Two inductive switches ride on a moving block and sense fixed steel screw heads at the two ends of its travel. Design what holds them; 12 a year.

Datum: the front edge of the block's flat top, which is 50 long.

- Fixing: two M4 threads in the top, 18 and 32 behind the datum, on a line along the travel.
- Switches: thread M8 x 1, 15 g each, one 10 ahead of the datum and one 60 behind. Both axes lie 16 above the top and point sideways.
- Targets: the heads' near sides pass 26 from the line of the M4 threads, on its left as seen from the front. The switches sense up to 4; set them at about 1.5. Each has 13.3 of barrel in front of its collar.
- Nothing else may come within 5 of the heads.
- Slow motion, 50 mm/s, near welding.

The switches need an upright wall and the screws need a flat foot, which is what stock angle gives. I saw 130 mm from 25.4 x 25.4 x 4.76 aluminium angle. Nothing is bent, and the two legs are already square.

The length spans both switches: the angle overhangs the block by 27 in front and 53 behind. With 15 g at each place, that overhang is stiff enough.

The foot's holes lie 16 from the upright's outer face. That puts the face 10 from the screw heads, and the wall's inner face 14.8 from them. A switch screwed in to its collar then reaches 13.3 forward and stops 1.5 short of its target, so no setting is needed. The M8 x 1 threads are tapped straight into the wall and get nearly five turns. The foot has 4.5 clearance holes. It is anodised.

The model, in FreeCAD:

```python
"""Sensor bracket. Its origin is the front end of the angle's outer corner, 27 ahead of the datum and level with the block's top; x runs away from the screw heads, y to the back, z up."""

import FreeCAD as App
import Part
from FreeCAD import Vector

X = Vector(1, 0, 0)
Z = Vector(0, 0, 1)
CLEAR = {3: 3.4, 4: 4.5, 5: 5.5, 6: 6.6, 8: 9, 10: 11, 12: 13.5}
STROKE = 900
COLLAR_T = 14
BUFFER_T = 6
REAR_Y = 1412
REAR_T = 50
REAR_TOP = 69
SLIDER_L = 44
SLIDER_Y = REAR_Y + REAR_T / 2
COLLAR_Y = (SLIDER_Y - SLIDER_L / 2 - STROKE - BUFFER_T - COLLAR_T, SLIDER_Y + SLIDER_L / 2 + BUFFER_T)
ANGLE_LEG, ANGLE_T, ANGLE_X, ANGLE_Y, SENSOR_Z = 25.4, 4.76, -62, (1385, 1515), 85
ANGLE_SCREWS = [(-46, SLIDER_Y + y) for y in (-7, 7)]
SENSOR_Y = (COLLAR_Y[0] + COLLAR_T / 2 + STROKE, COLLAR_Y[1] + COLLAR_T / 2)


def hole(shape, spots, way, d, depth):
    return shape.cut([Part.makeCylinder(d / 2, depth, Vector(*p), way) for p in spots])


corners = [(0, 0), (ANGLE_LEG, 0), (ANGLE_LEG, ANGLE_T), (ANGLE_T, ANGLE_T), (ANGLE_T, ANGLE_LEG), (0, ANGLE_LEG), (0, 0)]
profile = Part.Face(Part.makePolygon([Vector(x, 0, z) for x, z in corners]))
part = profile.extrude(Vector(0, ANGLE_Y[1] - ANGLE_Y[0], 0))
part = hole(part, [(x - ANGLE_X, y - ANGLE_Y[0], 0) for x, y in ANGLE_SCREWS], Z, CLEAR[4], ANGLE_T)
part = hole(part, [(0, y - ANGLE_Y[0], SENSOR_Z - REAR_TOP) for y in SENSOR_Y], X, 8, ANGLE_T)

result = part
Part.show(result)
```
